The moving top of a small piezo stage carries an optic on four M3 threads in a 20 mm square or on one central M4, and slides 13.5 mm between stops along a fixed rail. From the rail's centre line and the underside of its sole, the rail is 11.1 mm wide and 9.8 mm high, with a foot that widens below 4.2 mm; rows of 2 mm balls, loaded to about 45 N each, run at ±5.8 mm, 7 mm up; a 2 mm stop lug 3.7 mm off centre, away from the motor, rises to 11.1 mm; and the motor's pad presses with 20 N on a 24 x 3 x 0.5 mm ceramic track whose face is 12.7 mm out and whose middle is 5.2 mm up. A 10 x 2 x 1 mm magnet sits behind the track at one end, 0.3 mm plates on M1.6 screws at ±8.8 mm, 7 mm up, close the ball rows, the top may stand 13.1 mm up, and 400 a year work in dry air, wiped with alcohol.

The balls run directly on this part. That calls for hard races, so it is milled from stainless 420 and hardened, and its 90° vees are then wire-cut and ground. They run out at both ends, which gives wire and wheel a clear path. A short ramp at one end lets the preloaded balls roll in.

The section is a bridge over the rail, 0.5 mm clear at the top and sides. Its 2.8 mm roof is threaded through for the M4, whose screw may enter 3 mm at most before it nears the rail. The M3 holes stop at 4.2 mm, 1.1 mm above the end-plate screws.

The lug runs in a closed 15.5 mm slot: 15.5 - 2 gives the 13.5 mm of travel. Lying 3.7 mm off centre, the slot leaves 0.45 mm of metal beside the M4 hole.

A 0.5 mm rebate sets the track flush with the side. The magnet's pocket behind it opens at one end, where the end plate holds the magnet in.

The model, in build123d:

```python
"""Platform."""

from build123d import *

UP = (Align.CENTER, Align.CENTER, Align.MIN)
EDGE = 0.25
PIEZO_STROKE = 6.75
PIEZO_W = 25.4
PIEZO_H = 13.1
RAIL_W = 11.1
SHEET = 0.3
PLATFORM_L, SPAN_W, SPAN_TOP, LEG_Z, LEG_CHAMFER = PIEZO_W - 2 * SHEET, 12.1, 10.3, 3.7, 1.4
PATTERN = 20
CORNER_DEPTH = 4.2
ROOT_R = 0.5
VEE_Y, VEE_Z = (RAIL_W + SPAN_W) / 4, 7
SMALL_D = 2
RACE_D, RAMP_DEPTH, RAMP_ANGLE = SMALL_D - 0.003, 0.1, 6
LEG_SCREWS = [(-8.8, VEE_Z), (8.8, VEE_Z)]
SMALL_DEPTH = 4.2
STOP_Y = 3.7
STOP_D = 2
STOP_SLOT = 2.5
STOP_ROOF = 11.5
TRACK, MAGNET, MAGNET_POCKET, MAGNET_BED = (24, 0.5, 3), (10, 1, 2), 10.5, 0.2
TRACK_SEAT = TRACK[1] - PIEZO_W / 2


def mirrored(half):
    """A closed outline from its right half."""
    return half + [(-u, *rest) for u, *rest in reversed(half)]


BRIDGE = mirrored([(SPAN_W / 2, SPAN_TOP), (SPAN_W / 2, LEG_Z + LEG_CHAMFER), (SPAN_W / 2 + LEG_CHAMFER, LEG_Z),
                   (PIEZO_W / 2, LEG_Z), (PIEZO_W / 2, PIEZO_H)])


def vees(length):
    """The two 90 degree ball races."""
    with BuildPart() as p:
        with Locations((0, -VEE_Y, VEE_Z), (0, VEE_Y, VEE_Z)):
            Box(length, RACE_D, RACE_D, rotation=(45, 0, 0))
        with BuildSketch(Plane.YZ.offset(length / 2)), Locations((-VEE_Y, VEE_Z), (VEE_Y, VEE_Z)):
            RegularPolygon(RACE_D / 2 + RAMP_DEPTH, 4, major_radius=False)
        extrude(amount=-SMALL_D, taper=RAMP_ANGLE)
    return p.part


def on_ends(length, places):
    """Planes that look out of both ends of a piece, at each (y, z)."""
    return [Plane((s * length / 2, y, z), x_dir=(0, s, 0), z_dir=(s, 0, 0)).location for s in (-1, 1) for y, z in places]


half = PLATFORM_L / 2
with BuildPart() as p:
    with BuildSketch(Plane.YZ) as section:
        Polygon(*BRIDGE, align=None)
        fillet(section.vertices().group_by(Axis.Y)[-2], ROOT_R)
        chamfer(section.vertices().group_by(Axis.Y)[-1], EDGE)
    extrude(amount=half, both=True)
    add(vees(PLATFORM_L), mode=Mode.SUBTRACT)
    with Locations((0, 0, PIEZO_H)):  # M4 in the middle, for screws that enter 3 at most; M3 on a 20 mm square
        CounterSinkHole(4 / 2, 4.3 / 2, counter_sink_angle=90)
        with GridLocations(PATTERN, PATTERN, 2, 2):
            CounterSinkHole(3 / 2, 3.2 / 2, CORNER_DEPTH, 90)
    with Locations(on_ends(PLATFORM_L, LEG_SCREWS)):
        Hole(1.6 / 2, SMALL_DEPTH)
    with BuildSketch(Plane.XY.offset(SPAN_TOP)), Locations((0, STOP_Y)):
        SlotOverall(2 * PIEZO_STROKE + STOP_D, STOP_SLOT)
    extrude(amount=STOP_ROOF - SPAN_TOP, mode=Mode.SUBTRACT)
    with Locations((0, -PIEZO_W / 2, LEG_Z)):
        Box(PLATFORM_L, 2 * TRACK[1], TRACK[2], align=UP, mode=Mode.SUBTRACT)
    with BuildSketch(Plane.XY.offset(LEG_Z)), Locations((half, TRACK_SEAT + MAGNET_BED)):
        SlotOverall(2 * MAGNET_POCKET, 2 * MAGNET[1])
    extrude(amount=MAGNET[2], mode=Mode.SUBTRACT)

result = p.part
```
